Cable links on a standby battery bolt down with M8 screws at 12 N m, and each screw needs a female thread in the top of a cast lead post. The part that provides it is held in the mould while the post is poured round it, and ends flush with the post's flat top; from that face the post is 20 mm across for 35.5 mm, widens to 24 mm by 38.5 mm, and is 91.5 mm long in all. It must not turn or pull out, has to carry most of an 800 A inrush past the screw hole, and must keep acid that creeps up from the post's lower end away from the screw. Yearly need: 40,000.

An M8 hole takes section out of a 20 mm post just where 800 A must pass, so the thread sits in a copper core. Beside the thread the copper has π/4 x (14.5² - 8²) = 115 mm², taken at the knurl's mean diameter, so even if it took all the current it would see 7.0 A/mm², and only briefly.

It is turned from ETP copper bar, knurled and tapped in one chucking, then tinned so that the cast metal wets it. At 15 mm across, it leaves 2.5 mm of cast wall in the slim part of the post. At 48 mm long, it reaches 9.5 mm into the thicker part. A smooth core would have only its tinned skin to hold the 12 N m, and could turn where the cast metal didn't wet it. So it has a straight knurl of 1 mm pitch, 47 teeth 0.5 mm deep, rolled on a 14.5 mm turned diameter that comes up to 15 mm. Over the 45 mm that the groove leaves, the knurl spreads the torque at 2 x 12,000 / (π x 15² x 45) = 0.8 MPa. A groove 3 mm wide and 1 mm deep fills with cast metal and stops it pulling out.

The thread is 18 mm deep, with a 45° mouth to start the screw. The drilled hole ends 26 mm down, and the 22 mm of solid copper below it shuts out acid.

The model, in OpenSCAD:

```openscad
// Terminal insert.

$fn = 96;

GROOVE_W = 3;
GROOVE_DEPTH = 1;
TERMINAL_THREAD = 8;  // ISO M8, for the bolt of a cable lug
TERMINAL_MOUTH = 9;
INSERT_D = 15;
INSERT_H = 48;
INSERT_GROOVE_Z = -32;
KNURL_PITCH = 1;
KNURL_DEPTH = 0.5;  // straight 90 degree teeth, INSERT_D over their crests
THREAD_DEPTH = 18;
TAP_DRILL = 6.8;
DRILL_DEPTH = 24;
DRILL_POINT = 118;
eps = 0.01;

// The terminal insert's outside, knurled against turning and grooved against pulling out
module insert_blank() {
    teeth = round(PI * INSERT_D / KNURL_PITCH);
    difference() {
        translate([0, 0, -INSERT_H])
            linear_extrude(height = INSERT_H)
                polygon([
                    for (i = [0 : 2 * teeth - 1])
                        let (r = INSERT_D / 2 - (i % 2) * KNURL_DEPTH, a = 180 * i / teeth)
                            [r * cos(a), r * sin(a)]
                ]);
        translate([0, 0, INSERT_GROOVE_Z])
            difference() {
                cylinder(d = INSERT_D + 2, h = GROOVE_W);
                translate([0, 0, -eps])
                    cylinder(d = INSERT_D - 2 * GROOVE_DEPTH, h = GROOVE_W + 2 * eps);
            }
    }
}

// The threaded hole, with a 45 degree mouth and a drill point
module terminal_hole() {
    mouth_depth = (TERMINAL_MOUTH - TERMINAL_THREAD) / 2;
    point_depth = TAP_DRILL / 2 / tan(DRILL_POINT / 2);
    rotate_extrude()
        polygon([
            [0, eps],
            [TERMINAL_MOUTH / 2 + eps, eps],
            [TERMINAL_THREAD / 2, -mouth_depth],
            [TERMINAL_THREAD / 2, -THREAD_DEPTH],
            [TAP_DRILL / 2, -THREAD_DEPTH],
            [TAP_DRILL / 2, -DRILL_DEPTH],
            [0, -DRILL_DEPTH - point_depth]
        ]);
}

difference() {
    insert_blank();
    terminal_hole();
}
```
